- Place: between a power connector and the box it stands on, outside a motor, in coolant and oil; IP67.
- Connector flange: 41.3 mm square.
- Box top: 41.4 mm square, with a 33 mm hole on the same centre.
- Four metal studs on the box, 5.6 mm across, in a 31.75 mm square about that centre. The flange is screwed down on them and stops 0.8 mm above the box.
- The studs earth the connector, so nothing may get between them and the flange.
- 8,000 a year, placed by hand.

The studs fix the gap at 0.8 mm, so I only need a flat sheet somewhat thicker than that. Nitrile of 1 mm is squeezed by 20% and withstands oil. It is die-cut.

- **Stud holes:** 6 mm, which leaves 0.2 mm round each stud. The gasket drops over them and is located by them, and its rubber lies clear of the earth contact.
- **Centre hole:** 33 mm, like the box's. Between it and a stud hole almost 3 mm of rubber remains, which keeps water at the screws out of the box.
- **Outside:** 42.8 mm square, 0.75 mm beyond the flange on each side. The flange's whole edge is covered even if the sheet lies slightly off centre, and a missing gasket shows at a glance.

CAD program (CadQuery, mm):

```python
"""Power gasket."""

import cadquery as cq

GASKET_T = 1
BOX_STUD_D = 5.6  # four bare studs reach through the gasket: the receptacle's shell is screwed down on metal and earthed by them
POWER = dict(flange=41.3, gasket=42.8, holes=31.75, thread=34.9, bore=31, tail=31.8, panel=33, pin=3.6, pin_top=19)

size = POWER
hole = BOX_STUD_D + 0.4

gasket = (
    cq.Workplane("XY")
    .rect(size["gasket"], size["gasket"])
    .extrude(GASKET_T)
    .edges("|Z")
    .fillet(1)
    .faces(">Z")
    .workplane(origin=(0, 0, GASKET_T))
    .hole(size["panel"])
    .faces(">Z")
    .workplane(origin=(0, 0, GASKET_T))
    .rarray(size["holes"], size["holes"], 2, 2)
    .hole(hole)
)

result = gasket
```
